Design the shaft of a small outrunner motor that drives a propeller at 38,000 rpm.

Heights are in mm from the motor's foot:
- Two ball bearings with 2 mm bores, at 0.1 to 2.6 and 8.9 to 11.4.
- The rotor's cap has a 2.00 bore from 11.9 to 14.5. It must stay on without a screw and stop at a set height.
- The propeller sits on the cap at 14.5 and is centred by a 1.5 mm bore, 5.7 deep. Its screws go into the cap, so the shaft passes on no torque to it.
- Thrust pulls the shaft upward with 3.8 N. A DIN 6799 clip of size 1.5, slid on below the foot, holds it against a 0.3 washer under the lower bearing.
- The rotor must draw out for service.
- 2,000 a year.

Bearing seats this small need a hard, accurate surface, so the shaft is stainless steel 420, turned, hardened and ground.

The journal is 1.99 mm, a push fit in the bearings that still draws out. A groove 0.5 mm wide and 1.5 mm across its floor starts 0.2 mm below the foot, where the clip can be slid on. A land of 0.8 mm below it backs the clip against the thrust.

Above the upper bearing is a collar, 2.9 mm across and 0.5 mm thick. It stops the cap at 11.9, and its distance from the groove sets the end float. The seat above it is 2.02 mm, which grips the cap's 2.00 bore. A short taper down to 1.75 mm leads it in.

The seat ends at 14.4, just under the cap's face. From there a 1.49 mm pilot, 4.1 mm long, centres the propeller.

The part in OpenSCAD (millimetres):

```openscad
// Motor shaft.

$fn = 96;

SEAT_Z = 14.5;
TUBE_TOP = 11.4;
BEARING_W = 2.5;
BEARING_ZS = [0.1, TUBE_TOP - BEARING_W];
SHIM_T = 0.3;
COLLAR_D = 2.9;  // stops the shaft in the cap, and with the groove sets the end float
COLLAR_T = 0.5;
CLIP_GROOVE = 1.5;
GROOVE_W = 0.5;
CLIP_LAND = 0.8;
GROOVE_Z = BEARING_ZS[0] - SHIM_T - GROOVE_W;
SHAFT_D = 2;  // T-mount, 1.5 pilot
SHAFT_FOOT = GROOVE_Z - CLIP_LAND;
PILOT_D = 1.5;
PILOT_L = 4;
SHAFT_STEP = SEAT_Z - 0.1;
SHAFT_PRESS_D = SHAFT_D + 0.02;
JOURNAL_D = SHAFT_D - 0.01;
SPUD_D = PILOT_D - 0.01;
TAPER_D = 1.75;  // leads the shaft into the cap at 15 degrees
TAPER_L = 0.5;
CAP_CEILING = TUBE_TOP + COLLAR_T;
LEAD_IN = 0.2;

module shaft() {
    r = JOURNAL_D / 2;
    pilot = SPUD_D / 2;
    groove = CLIP_GROOVE / 2;
    tip = SEAT_Z + PILOT_L;
    step = SHAFT_STEP;
    collar = COLLAR_D / 2;
    land = SHAFT_PRESS_D / 2;

    // A half section (radius, height) to revolve about z.
    rotate_extrude()
        polygon([
            [0, SHAFT_FOOT], [r - LEAD_IN, SHAFT_FOOT], [r, SHAFT_FOOT + LEAD_IN],
            [r, GROOVE_Z], [groove, GROOVE_Z],
            [groove, GROOVE_Z + GROOVE_W], [r, GROOVE_Z + GROOVE_W],
            [r, TUBE_TOP], [collar, TUBE_TOP], [collar, CAP_CEILING],
            [land, CAP_CEILING], [land, step - TAPER_L], [TAPER_D / 2, step],
            [pilot, step], [pilot, tip - LEAD_IN], [pilot - LEAD_IN, tip], [0, tip],
        ]);
}

shaft();
```
